- Fixed end of a rolling camera head; it joins the carrier behind to the bearing neck in front.
- Datum: the roll axis on the carrier's face; x across, y up, z forward.
- Carrier: 56 × 24 well, cord seal 2 outside it; M5 threads at (±15, 57); M4 screws from behind at (±29, −23); 4 mm dowels, 8 proud, at (0, 38) and (0, −24). Two ears stand up to 8 forward of its face, 46 apart, from y = 19.7 up.
- Neck: back face z = 29, with a cord seal in it at radius 25.25, bore 47, M3 threads at (±17.5, ±22).
- Roll motor: 16 × 42, axis x = 18, pilot 6, M2 threads 6 each side, shaft 8 long. Its gear lies at z = 31.5 to 34.5.
- Slip ring: body 12.4 on the axis, M2 screws at (0, ±9).
- Connector: x = −15, flange back at z = 5, M2 screws at y = ±9.1.
- A driver for M3 countersunk screws passes at (±39.5, ±16).
- Load: 120 N down at z = 177. Sealed; air must pass through. 120 a year.

The head hangs well forward: 120 N × 0.177 m is 21 N m at the carrier's face. I carry the plate up in a tab to y = 67. From the lower edge at y = −31 to the M5 screws is then 88 mm, so the pair takes only 240 N.

It is milled from 6061-T6 plate in two set-ups. A well 26.5 deep leaves 4 mm of wall behind the neck's pilot, for motor and slip ring, and 2.5 beside it. That depth follows from the motor: with its face at z = 26.5, the 8 mm shaft just spans the gear, and the wall's front stays 1 mm behind it.

A pilot of 46.97, 1.5 proud, centres the neck. The connector stands on a ledge at z = 5. A 3 mm hole lets air through.

The sides stop at x = ±36, so the M3 heads at 39.5 stay in reach. All screws to the neck go in from behind.

CAD program (CadQuery, mm):

```python
"""Camera base. The head's fixed end: it carries the roll motor, the slip ring and the plug."""

import cadquery as cq


def corners(a, b):
    return [(i * a, j * b) for i in (-1, 1) for j in (-1, 1)]


def symmetric(half):
    """A whole outline from its half at x > 0."""
    return [*half, *[(-x, *rest) for x, *rest in half[::-1]]]


PITCH = {2: 0.4, 2.5: 0.45, 3: 0.5, 4: 0.7, 5: 0.8, 6: 1, 8: 1.25}
CLEARANCE = {2: 2.4, 2.5: 2.9, 3: 3.4, 4: 4.5, 5: 5.5}
SPOT_FACE = {2: 4.2, 2.5: 5, 3: 6, 4: 7.5}
SUNK_HEAD = 2.24  # ISO 10642: head to thread
LEAD = 0.5  # lead-in of seats and shaft ends
SLIP = 0.03
DOWEL_PLAY = 0.03
CORNER_R = 8.5
BASE_L, BASE_HALF, BASE_LOW, BASE_SHOULDER, TAB_HALF, TAB_TOP = 29, 36, 31, 17.5, 22, 67
WELL = (56, 24)
WELL_FLOOR = 26.5
BASE_PILOT = 1.5
VENT, VENT_D = (8, 8), 3  # lets the fill air on to neck, fork and camera
MICRO_D_X, LEDGE, LEDGE_X, MICRO_D_SCREWS = -15, 5, (-24, -10), [(0, -9.1), (0, 9.1)]
MICRO_D_BODY = (6.8, 13.9, 4.5)
HEAD_DOWELS = [(0, 38), (0, -24)]
HEAD_DOWEL = (4, 16)
TAB_SCREWS = [(x, 57) for x in (-15, 15)]
CHIN_SCREWS = [(x, -23) for x in (-29, 29)]
NECK_BORE = 47
NECK_SCREWS = corners(17.5, 22)
HEAD_MODULE = 0.5
HEAD_PINION = 18
ROLL_TEETH = 54
ROLL_MOTOR_X = HEAD_MODULE * (HEAD_PINION + ROLL_TEETH) / 2
HEAD_MOTOR_PILOT = (6, 1)
HEAD_MOTOR_SCREWS = [(0, -6), (0, 6)]
SLIP_SEAT = 12.5
SLIP_SCREWS = [(0, -9), (0, 9)]
UP = (0, 0, 1)
DOWN = (0, 0, -1)


def outline(points):
    """A sketch through (x, y) corners; a third number rounds that corner."""
    sketch = cq.Sketch().polygon([p[:2] for p in [*points, points[0]]])
    for x, y, radius in (p for p in points if len(p) > 2):
        corner = cq.selectors.NearestToPointSelector((x, y, 0))
        sketch = sketch.reset().vertices(corner).fillet(radius)
    return sketch.reset()


def facing(body, way, z, points):
    """Places on a face of the body that looks that way."""
    plane = cq.Plane(origin=(0, 0, z), xDir=(1, 0, 0), normal=way)
    return body.copyWorkplane(cq.Workplane(plane)).pushPoints([(x, y * way[2]) for x, y in points])


def tapped(places, d, depth):
    """A blind thread, drilled two and a half pitches deeper."""
    return places.cboreHole(d - PITCH[d], d, depth, depth + 2.5 * PITCH[d])


def countersunk(places, d, depth):
    return places.cskHole(CLEARANCE[d], SUNK_HEAD * d, 90, depth)


def counterbored(places, d, depth, seat):
    return places.cboreHole(CLEARANCE[d], SPOT_FACE[d], seat, depth)


def well():
    return outline([(x, y, CORNER_R) for x, y in (
        (-WELL[0] / 2, -WELL[1] / 2), (WELL[0] / 2, -WELL[1] / 2),
        (WELL[0] / 2, WELL[1] / 2), (-WELL[0] / 2, WELL[1] / 2),
    )])


def deep_well():
    """What is left of the well below the connector's ledge."""
    body = MICRO_D_BODY[1] / 2 + 0.25
    half = [(WELL[0] / 2, WELL[1] / 2, CORNER_R), (LEDGE_X[1], WELL[1] / 2, 4.5), (LEDGE_X[1], body), (LEDGE_X[0], body, 4.5)]
    return outline([*half, *[(x, -y, *radius) for x, y, *radius in half[::-1]]])


front = BASE_L + BASE_PILOT
base = (
    cq.Workplane("XY")
    .placeSketch(outline(symmetric([(BASE_HALF, -BASE_LOW, 14), (BASE_HALF, BASE_SHOULDER, 9), (TAB_HALF, BASE_SHOULDER, 4.5), (TAB_HALF, TAB_TOP, 5)])))
    .extrude(BASE_L)
    .union(cq.Workplane("XY").circle((NECK_BORE - SLIP) / 2).extrude(front))
)
base = countersunk(facing(base, UP, BASE_L, TAB_SCREWS), 5, BASE_L)

# Inside
base = base.cut(cq.Workplane("XY").placeSketch(well()).extrude(LEDGE))
base = base.cut(cq.Workplane("XY").placeSketch(deep_well()).extrude(WELL_FLOOR))
base = tapped(facing(base, DOWN, LEDGE, [(MICRO_D_X + x, y) for x, y in MICRO_D_SCREWS]), 2, 4.5)
dowel_bore = HEAD_DOWEL[0] + DOWEL_PLAY
base = facing(base, DOWN, 0, HEAD_DOWELS).cskHole(dowel_bore, dowel_bore + 2 * LEAD, 90, HEAD_DOWEL[1] / 2 + 1)
base = counterbored(facing(base, DOWN, 0, NECK_SCREWS), 3, BASE_L, BASE_L - 6)
base = tapped(facing(base, DOWN, 0, CHIN_SCREWS), 4, 9.5)
for x, y, d in ((0, 0, SLIP_SEAT), (ROLL_MOTOR_X, 0, HEAD_MOTOR_PILOT[0]), (*VENT, VENT_D), *[(*p, 2) for p in SLIP_SCREWS]):
    base = facing(base, UP, front, [(x, y)]).hole(d, front - WELL_FLOOR)
base = countersunk(facing(base, UP, front, [(ROLL_MOTOR_X + x, y) for x, y in HEAD_MOTOR_SCREWS]), 2, front - WELL_FLOOR)

result = base
```
